An air muscle over the outside of the shoulder ends in a flat sheet of 70 fine wires, 65 mm wide. Please design the piece that gathers this sheet into a single strap.

Measure from the axis of the muscle's last tube. The wires end 9 mm beyond it. The 25 mm wide strap drops toward the arm at 20 degrees to the sheet, and leaves forward at 66 degrees to the pull. Its end is sewn on 28 mm from the axis and 15 mm behind the centre line. A second strap, 20 mm wide, keeps the muscle from slipping forward. It is sewn on 25 mm from the axis and 4 mm in front of the centre line, and leaves backward at 68 degrees to the pull.

The muscle pulls with up to 290 N. The piece lies under the tubes on the body side, so it must be thin and soft. Yearly need: 50.

Every wire has to be stitched down separately, or a few of them take the whole pull. The tab is therefore as wide as the wire sheet, 65 mm. Each wire then brings about 4 N, and the cloth carries 4.5 N per millimetre.

It is a piece of 1 mm webbing, 36 mm long, hot cut with straight edges. It starts 2 mm past the last tube's axis. Its first 8 mm stays flat and takes the 7 mm of wire that lies on it. The next 6 mm bends through the 20 degrees toward the arm, which webbing does without forming. The last 22 mm is flat again, for the seams of the strap and of the one that holds the muscle back. Since the two leave to either side, the full 290 N puts about 370 N on each: 290 x sin 68 / sin 134 on the first. Both seams must be sewn for that.

CAD program (CadQuery, mm):

```python
"""Outer tab. The origin is the middle of its edge under the muscle, 2 mm past the last tube's axis; x leads away from the muscle, y forward, z away from the body."""

import math
import cadquery as cq

OUTER_TUBE = (72, None)
PLUG_IN = 3
BARE_END = PLUG_IN + 0.5  # no wire lies over the plugs in the tube's ends
WEB_T = 1


def band(width, fold, last, thickness=WEB_T):
    """A strip that is cut flat and lies in a rolled fold; it starts along x, with its middle at z = 0.
    A fold is the straight before it, its rolled length and its angle upward."""
    straight, rolled, angle = fold
    turn = math.radians(angle)
    radius = rolled / turn
    half = thickness / 2

    def point(share, up, along=0):
        a = share * turn
        return (
            straight + (radius - up) * math.sin(a) + along * math.cos(a),
            radius - (radius - up) * math.cos(a) + along * math.sin(a),
        )

    return (
        cq.Workplane("XZ")
        .moveTo(0, -half)
        .lineTo(0, half)
        .lineTo(straight, half)
        .threePointArc(point(0.5, half), point(1, half))
        .lineTo(*point(1, half, last))
        .lineTo(*point(1, -half, last))
        .lineTo(*point(1, -half))
        .threePointArc(point(0.5, -half), (straight, -half))
        .close()
        .extrude(width / 2, both=True)
    )


outer_tab = band(OUTER_TUBE[0] - 2 * BARE_END, (8, 6, -20), 22)

result = outer_tab
```
